The compressor's switchgear is to be assembled and wired on the bench, then put into its electrical box as one unit. Design what it is built on.

Datum: the middle of four M5 standoffs on the box's back wall. They stand 9 mm out from it, 120 mm apart across and 500 mm apart in height.

- **Four DIN rails,** 144 mm long, centred 14 mm to the right, at heights of 170, 37, −93 and −208 mm. Each has two screws 110 mm apart.
- **One upright wiring duct,** 25 x 480 mm, centred 74 mm to the left, with two screws 400 mm apart.
- **Screws:** 4.2 x 9.5 mm tapping screws for rails and duct.
- **Room:** 192 mm wide and 570 mm high.

Rails and devices weigh about 3 kg. Some terminals are earthed through their rails, so the rails must have metal contact with what carries them. Quantity: 800 a year.

Bare metal contact decides the material. On painted steel every rail would need its seat scraped, while zinc conducts. So the plate is 1.5 mm galvanised sheet, laser-cut, folded and left uncoated.

A flat plate would be too weak between the corner bolts. Its section has only 49.5 mm⁴, so a screwdriver pressed on the second rail with 50 N would bend the 500 mm span by 12 mm. The screw tips behind the plate would meet the box's wall after 2 mm, at about 8 N. So both long edges are folded back to a leg of 9 mm, measured from the front face. That gives 573 mm⁴, so 50 N bend it by 1 mm, and the folds, which end 1.5 mm off the wall, stay clear of it too.

The size follows from what sits on it. Duct and rails together reach from 86.5 mm left to 86 mm right of the middle, and the plate is 176 mm wide. Its flat face ends 85 mm from the middle, so their ends stand over the bends by 1.5 mm at most. Its height of 520 mm leaves 10 mm beyond the standoffs' centres.

Ten holes of 3.2 mm let the tapping screws cut their own threads, so there are no nuts behind the plate. Through a rail of 1 mm and the plate, a 9.5 mm screw comes out 7 mm at the back, which the standoffs' 9 mm leave room for. Four 5.5 mm holes take the M5 bolts. The folds' free corners are rounded to 3 mm for the fitter's hands.

The model, in CadQuery:

```python
"""Mounting plate. Origin in the middle of its front face."""

import cadquery as cq

PILOT = 3.2
GEAR_PLATE = (176, 520)
GEAR_SCREWS = (120, 500)
GEAR_T = 1.5
GEAR_LEG = 9  # both long edges are folded back so far, measured from the front face
RAIL_X = 14
RAIL_Y = (170, 37, -93, -208)
RAIL_SCREWS = 110
DUCT_X = -74
DUCT_SCREWS = 400

rail_points = [(RAIL_X + s * RAIL_SCREWS / 2, y) for y in RAIL_Y for s in (-1, 1)]
duct_points = [(DUCT_X, s * DUCT_SCREWS / 2) for s in (-1, 1)]

inside = (  # the room between the folds, behind the plate
    cq.Workplane("XY")
    .box(GEAR_PLATE[0] - 2 * GEAR_T, GEAR_PLATE[1], GEAR_LEG - GEAR_T, centered=(True, True, False))
    .translate((0, 0, -GEAR_LEG))
    .edges("|Y and >Z")
    .fillet(GEAR_T)
)

result = (
    cq.Workplane("XY")
    .box(*GEAR_PLATE, GEAR_LEG, centered=(True, True, False))
    .translate((0, 0, -GEAR_LEG))
    .edges("|Y and >Z")
    .fillet(2 * GEAR_T)
    .cut(inside)
    .edges("|X and <Z")  # the folds' free corners
    .fillet(3)
    .copyWorkplane(cq.Workplane("XY"))
    .rarray(*GEAR_SCREWS, 2, 2)
    .hole(5.5)
    .copyWorkplane(cq.Workplane("XY"))
    .pushPoints(rail_points + duct_points)
    .hole(PILOT)
)
```
